- The input shaft end of a variable capacitor: a knob or motor coupling with a 12.7 mm bore grips it over at least 12 mm.
- It also hangs the lead screw from a thrust bearing, with a pull of up to 680 N.
- Datum: the bearing's outer washer, 6 mm bore and 11.8 mm outside. The first 4 mm above it lie in a 13.2 mm recess of the housing.
- The lead screw comes up the axis with an M6 x 0.75 thread to 8 mm, then a plain 4 mm pilot to 12.5 mm.
- Torque 0.3 N m in both directions; the joint to the screw must not work loose, yet be made from outside.
- Dry cabinet air, up to 50 °C.
- Metal joins it to the capacitor's drive terminal, which can stand at up to 10 kV peak.
- 1,000 a year.

A small threaded part with modest stress is cheapest in free-cutting steel, turned from bar and blackened against rust.

The outside is 12.7 mm, which fits the coupling and still clears the recess by 0.25 mm all round. At 20 mm long it leaves 16 mm outside the housing, and a 1.2 mm radius at the end leads the coupling on.

The M6 x 0.75 thread starts 1 mm up, above a 6.4 mm relief that lets the foot sit flat on the washer. About 7 mm of thread carries the pull. The bore is blind at 12.5 mm, so the collar is screwed down until it jams on the pilot's end.

Turning backwards would loosen that joint, so thread locker and an M3 set screw back it up. The screw's hole is 10 mm up: above the housing, where a key can reach, and level with the plain pilot, so it doesn't damage the thread.

The collar is as live as the drive terminal, and a knob or metal coupling straight on it could bring up to 10 kV to a hand or the motor. Either that terminal is earthed, or an insulating shaft rated for 10 kV goes between the collar and the knob or motor.

The model, in CadQuery:

```python
"""Collar."""

import cadquery as cq

SCREW_D = 6
SCREW_CORE = 5.3
COLLAR_D = 12.7
COLLAR_L = 20
COLLAR_R = 1.2
COLLAR_MOUTH_D, COLLAR_FREE_L, COLLAR_THREAD_L, COLLAR_CORE_L = 6.4, 1, 9.5, 12.5
SET_D = 3
SET_Z = 10
EDGE = 0.4  # chamfer on turned edges


collar = (
    cq.Workplane("XY")
    .circle(COLLAR_D / 2)
    .extrude(COLLAR_L)
    .faces(">Z")
    .edges()
    .fillet(COLLAR_R)
    .faces("<Z")
    .edges()
    .chamfer(EDGE)
)
collar = collar.faces("<Z").workplane(origin=(0, 0, 0)).hole(SCREW_CORE, COLLAR_CORE_L)
collar = collar.faces("<Z").workplane(origin=(0, 0, 0)).hole(SCREW_D, COLLAR_THREAD_L)  # this thread carries the lead screw's pull
collar = collar.faces("<Z").workplane(origin=(0, 0, 0)).hole(COLLAR_MOUTH_D, COLLAR_FREE_L)
set_hole = cq.Workplane("YZ", origin=(0, 0, SET_Z)).circle(SET_D / 2).extrude(COLLAR_D)

result = collar.cut(set_hole)
```
